A cable conduit runs along a robot's forearm and is held by two-piece clamps. Design the half that receives the screws; the other half is given.

Datum: the axis of the forearm tube.

- Tube: 82 mm outside, thin-walled and anodised; it mustn't be scratched or drilled.
- A rubber sleeve 2 mm thick and 22 mm wide lies round it and should be squeezed to 1.5 mm.
- Other half: M5 clearance holes 54 mm either side of the axis. The screws reach 9 mm into this half.
- On one side a plastic tongue, 6 mm thick and 12 mm wide, is held between the halves. It carries the conduit 86 mm from the axis.
- Snagging can pull the conduit with 50 N.
- The arm works indoors, in dry air.
- 120 a year.

The tongue keeps the halves 6 mm apart, so this one starts 3 mm from the tube's axis plane. Its bore has a radius of 42.5 mm: the tube's 41 plus the sleeve at 1.5. Tightening onto the tongue so gives the wanted squeeze on that side, and the other screw is set to the same gap. The rubber keeps metal off the anodised tube.

It is milled from 6061-T6 flat bar, 12 mm wide to match the tongue. The sleeve stands out 5 mm on each side. The band is 4 mm thick.

Ears 10 mm thick reach 62 mm from the axis and have M5 threads right through, 54 mm out. The screws use 9 mm of that, nearly two diameters, which suits a thread in aluminium. Fillets of 5.5 mm lead from the band into the ears, where bending is greatest.

A 50 N snag, 86 mm out, twists the clamp with 4.3 N m. Friction on the sleeve takes that, so the tube needs no hole.

CAD program (FreeCAD, mm):

```python
"""Forearm clamp saddle."""

import math

import FreeCAD as App
import Part
from FreeCAD import Vector

CLEAR = {3: 3.4, 4: 4.5, 5: 5.5, 6: 6.6, 8: 9, 10: 11}
FORE_TUBE_D = 82
CLAMP_W, CLAMP_T, CLAMP_EAR, CLAMP_HOLE, CLAMP_TIP, CLAMP_GAP, CLAMP_ROOT = 12, 5.5, 10, 13, 21, 6, 5.5
LINER_FITTED = 1.5  # a rubber sleeve under each clamp, which stands out on both sides
Y = Vector(0, 1, 0)


def clamp_screws(r):
    return [Vector(side * (r + CLAMP_HOLE), CLAMP_GAP / 2 + CLAMP_EAR, 0) for side in (1, -1)]


threaded = True

r = FORE_TUBE_D / 2
outer = r + CLAMP_T
inner = r + LINER_FITTED
tip = r + CLAMP_TIP
low = CLAMP_GAP / 2
high = low + CLAMP_EAR

# root fillets, tangent to the saddle's outside and the ear's top
root_y = high + CLAMP_ROOT
root_x = math.sqrt((outer + CLAMP_ROOT) ** 2 - root_y ** 2)
root = Vector(root_x, root_y, 0)
to_axis = Vector(-root_x, -root_y, 0).normalize()
root_ear = Vector(root_x, high, 0)
root_mid = root + (to_axis - Y).normalize() * CLAMP_ROOT
root_saddle = root + to_axis * CLAMP_ROOT
inner_end = Vector(math.sqrt(inner ** 2 - low ** 2), low, 0)


def opposite(p):
    return Vector(-p.x, p.y, p.z)


right = [inner_end, Vector(tip, low, 0), Vector(tip, high, 0), root_ear]
left = [opposite(p) for p in reversed(right)]
profile = Part.Wire(
    Part.makePolygon(right).Edges
    + [
        Part.Arc(root_ear, root_mid, root_saddle).toShape(),
        Part.Arc(root_saddle, Vector(0, outer, 0), opposite(root_saddle)).toShape(),
        Part.Arc(opposite(root_saddle), opposite(root_mid), opposite(root_ear)).toShape(),
    ]
    + Part.makePolygon(left).Edges
    + [Part.Arc(opposite(inner_end), Vector(0, inner, 0), inner_end).toShape()]
)
profile.translate(Vector(0, 0, -CLAMP_W / 2))
half = Part.Face(profile).extrude(Vector(0, 0, CLAMP_W))

for p in clamp_screws(r):
    half = half.cut(Part.makeCylinder((5 if threaded else CLEAR[5]) / 2, CLAMP_EAR, p, -Y))

result = half
Part.show(result)
```
